The controller of a pupils' robot needs a lower case half, 50,000 a year, through which the electronics can be seen.

Datum: top face of the T-shaped deck, at the middle of its crossbar, y rearward. The deck has M4 clearance holes 40 mm to each side, at y = 0. Nuts, 7 mm across, stand on it 48 mm to each side at y = ±8. A sensor bracket ends at y = −56. Pupils also bolt the controller to other parts on an 8 mm grid.

The circuit board is 64 × 99 mm and 1.6 mm thick, its underside 3.8 mm up; solder ends hang 1.3 mm below it, and so do the pegs of the sockets along its sides. At y = ±15 its middle 52 mm is bare underneath, and the pegs begin just beyond. It reaches from y = −48.6 to 50.6; more than 18 mm to each side its front edge lies 2.5 to 3.2 mm further back, and its rear corners are bevelled by 0.9 mm. It has screw holes at (±13, −38.5) and (±11.5, 45.5). Over them stand the lid's bosses, with pilots for 2.2 mm tapping screws whose heads are 4.2 mm wide and 1.8 high.

Plugs are pushed in along both sides, and bricks are pressed onto the lid.

Clear polycarbonate shows the board and survives knocks, so I mould the base as a shallow tray, 5.3 mm high with 1.5 mm walls and floor.

Four posts carry the board at 3.8 mm. The screws come from below, through post and board into the lid, so one set clamps all three. Their heads sink 2.2 mm into the underside, and the tray lies flat on the deck.

A board held only near its ends would bend when plugs and bricks are pushed on. Two cross ribs, at y = ±15, therefore rise to 0.1 mm below it over the middle 50 mm. Elsewhere the ribs are 0.7 mm high, which stiffens the floor and stays 0.3 mm under the solder ends.

Wings 3 mm thick reach 43.5 mm to each side. At 44 mm they would stay 0.5 mm short of the nuts if these stood with a flat toward them. But a tightened nut stops at any angle, and one with a corner toward the wing reaches in to 43.96 mm, so it would overlap such a wing by 0.04 mm. The shorter wings leave 0.46 mm to that corner and 1.3 mm of plastic outside the holes. Each has seven 4.4 mm holes at 8 mm pitch. The middle one is used on this deck; the rest let pupils mount the controller elsewhere. One degree of draft on the walls lets the tray leave its mould.

The part in build123d (millimetres):

```python
"""Case base."""

import math
from build123d import *

GRID = 8
HOLE = 4.2  # clears M4
BOX_DRAFT = 0.6
TAPPING_CLEAR = 2.5
TAPPING_SINK = 4.7
CASE_HALF = [(16.5, -50.5), (19, -48), (32.6, -47.3), (34, -45.9), (34, 50.5), (32, 52.5)]
CASE_WALL, CASE_DRAFT = 1.5, 1
BOARD_T = 1.6
MAIN_Z = 3.8  # underside of the main board, above the deck
BASE_H = MAIN_Z + BOARD_T - 0.1
WING = [(33, -44), (43.5, -27), (43.5, 27), (33, 44)]  # clears the deck's nuts at any angle
WING_T, WING_X = 3, 5 * GRID
CASE_SCREWS = [(s * x, y) for x, y in ((13, -38.5), (11.5, 45.5)) for s in (1, -1)]
CASE_SCREW_SEAT = 2.2
BASE_BOSS = 7.4
BASE_RIBS_X, BASE_RIBS_Y, BASE_RIB, BASE_RIB_H, BASE_BEARER = (-11, 11), (-15, 15), 1.2, 0.7, 25
LOW = (Align.CENTER, Align.CENTER, Align.MIN)
SIDES = (1, -1)


def both_sides(half):
    """A closed outline from its +x half."""
    return [*half, *[(-x, *rest) for x, *rest in reversed(half)]]


def outline(points):
    """A face from corners (x, y) or (x, y, radius)."""
    with BuildSketch(mode=Mode.PRIVATE) as sketch:
        corners = [p[:2] for p in points]
        clockwise = sum(a[0] * b[1] - a[1] * b[0] for a, b in zip(corners, corners[1:] + corners[:1])) < 0
        Polygon(*(corners[::-1] if clockwise else corners), align=None)
        for x, y, *radius in points:
            if radius and radius[0]:
                fillet(sketch.vertices().sort_by_distance((x, y, 0))[0], radius[0])
    return sketch.sketch


def grown(half, by=0.0):
    """A symmetric face from its +x half, with its edges moved outward."""
    with BuildSketch(mode=Mode.PRIVATE) as shape:
        add(outline(both_sides(half)))
        if by:
            offset(amount=by, kind=Kind.INTERSECTION)
    return shape.sketch


def pad(x0, x1, y0, y1, z0, z1, draft=BOX_DRAFT):
    """A drafted block that grows from z0 to z1."""
    with BuildPart(mode=Mode.PRIVATE) as block:
        with BuildSketch(Plane.XY.offset(z0)):
            with Locations(((x0 + x1) / 2, (y0 + y1) / 2)):
                Rectangle(abs(x1 - x0), abs(y1 - y0))
        extrude(amount=z1 - z0, taper=draft)
    return block.part


def post(x, y, d, z0, z1):
    """A drafted round that grows from z0 to z1, where it is d across."""
    root = d / 2 + abs(z1 - z0) * math.tan(math.radians(BOX_DRAFT))
    return Solid.make_cone(root, d / 2, abs(z1 - z0), Plane((x, y, z0), z_dir=(0, 0, z1 - z0)))


def case_plan(inset=0.0):
    return grown(CASE_HALF, -inset)


flare = BASE_H * math.tan(math.radians(CASE_DRAFT))
with BuildPart() as base:
    extrude(case_plan(-flare), BASE_H, taper=CASE_DRAFT)
    for s in SIDES:
        extrude(outline([(s * x, y, 4 if x > WING_X else 0) for x, y in WING]), WING_T, taper=CASE_DRAFT)
    extrude(Plane.XY.offset(BASE_H) * case_plan(CASE_WALL), CASE_WALL - BASE_H, taper=CASE_DRAFT, mode=Mode.SUBTRACT)
    root, low = CASE_WALL - 0.2, CASE_WALL + BASE_RIB_H
    for x in BASE_RIBS_X:
        add(pad(x - BASE_RIB / 2, x + BASE_RIB / 2, CASE_HALF[0][1] + 1, CASE_HALF[-1][1] - 1, root, low))
    for y in BASE_RIBS_Y:  # between the sockets' pegs they rise, and carry the board where plugs are pushed in
        for reach, top in ((WING[0][0], low), (BASE_BEARER, MAIN_Z - 0.1)):
            add(pad(-reach, reach, y - BASE_RIB / 2, y + BASE_RIB / 2, root, top))
    add([post(x, y, BASE_BOSS, CASE_WALL - 0.2, MAIN_Z) for x, y in CASE_SCREWS])
    with Locations(*CASE_SCREWS):
        Cylinder(TAPPING_SINK / 2, CASE_SCREW_SEAT, align=LOW, mode=Mode.SUBTRACT)
        Cylinder(TAPPING_CLEAR / 2, MAIN_Z, align=LOW, mode=Mode.SUBTRACT)
    with GridLocations(2 * WING_X, GRID, 2, 7):
        Cylinder(HOLE / 2 + 0.1, WING_T, align=LOW, mode=Mode.SUBTRACT)

result = base.part
```
